- Backbone of a guitar capo's spring strut. Datum: the head's upper face, z up.
- Head: pressed into a plastic hexagon pocket below the datum, 4.92 mm across flats and 3 mm deep. It must not turn.
- Nut: M4 x 0.7, 8.8 mm high, fitted from the top end. A 60° countersink, 4.7 mm across at its lower face, clears the plain 0.7 mm between the screw's head and thread. It moves from z = 0 to 3 mm up.
- Stop ring: bore 3.1 mm, slid on from the top. Its lower face sits at z = 11.8, and its neck is crimped inward between 13.4 and 14.8.
- Upper collar: slides on the screw. Its bore is 3.15 mm at the blind end, which comes down to z = 36.5; its mouth starts at 21.8 with the capo shut.
- Loads: 185 N spring thrust; 500 N pull between ring and thread when the nut is forced up.
- Sweaty hands; 150,000 a year.

The nut and ring must pass over the top end, so the screw steps down as it rises: M4 thread to 10.5 mm, then a plain 3 mm pilot, which clears the nut's thread. The pilot ends at 35.5 mm, 1 mm short of the collar's blind end at its lowest, and still has 13.7 mm inside the collar when the capo is shut.

At this volume it is cold formed from 3.5 mm wire in C10C, a soft heading steel that work-hardens. The head is upset and trimmed to a 5 mm hexagon, an interference of 0.08 mm in its pocket. Thread and groove are rolled, so nothing is cut from bar.

The groove is 2.5 mm across and 1.4 mm long. A pull of 500 N gives 102 MPa in that section and 231 MPa on its flank. A black finish gives only light protection against sweat.

The model, in FreeCAD:

```python
"""Screw."""

import math

import FreeCAD as App
import Part
from FreeCAD import Vector

SCREW_D, SCREW_PITCH, THREAD_L, SCREW_L, SCREW_TIP = 4, 0.7, 10.5, 35.5, 0.4
WIRE_D = 3.5  # the thread's blank, within the 6g pitch diameter of 3.43 to 3.52
PILOT_D, PILOT_FROM = 3, 11.5  # passes through the nut's thread and guides the upper collar
HEAD_AF, HEAD_D, HEAD_H, HEAD_CHAMFER = 5, 5.5, 3, 0.4  # across flats and across its blunt corners
GROOVE_D, GROOVE_L = 2.5, 1.4  # rolled into the pilot for the stop ring
RING_L = 3
NUT_TRAVEL = 3
NUT_H = 8.8
RING_AT = NUT_H + NUT_TRAVEL
GROOVE_AT = RING_AT + RING_L - GROOVE_L


def screw_profile(thread_d):
    """Radius and height from the middle of the head to the tip, before the hexagon is trimmed."""
    head, blank, thread, pilot = HEAD_D / 2, WIRE_D / 2, thread_d / 2, PILOT_D / 2
    return [(0, -HEAD_H), (head - HEAD_CHAMFER, -HEAD_H), (head, HEAD_CHAMFER - HEAD_H), (head, 0), (blank, 0),
            (blank, SCREW_PITCH), (thread, SCREW_PITCH), (thread, THREAD_L), (blank, THREAD_L), (pilot, PILOT_FROM),
            (pilot, SCREW_L - SCREW_TIP), (pilot - SCREW_TIP, SCREW_L), (0, SCREW_L)]


corner = HEAD_AF / 2 / math.cos(math.pi / 6)
corners = [Vector(corner * math.cos(i * math.pi / 3), corner * math.sin(i * math.pi / 3), -SCREW_L) for i in range(6)]
hexagon = Part.Face(Part.makePolygon(corners + corners[:1])).extrude(Vector(0, 0, 2 * SCREW_L))

groove_start = Vector(0, 0, GROOVE_AT)
groove = Part.makeCylinder(SCREW_D / 2, GROOVE_L, groove_start).cut(
    Part.makeCylinder(GROOVE_D / 2, GROOVE_L, groove_start)
)

points = [Vector(r, 0, z) for r, z in screw_profile(SCREW_D)]
profile = Part.Face(Part.makePolygon(points + points[:1]))
screw = profile.revolve(Vector(0, 0, 0), Vector(0, 0, 1), 360)
screw = screw.common(hexagon).cut(groove).removeSplitter()

result = screw
Part.show(result)
```
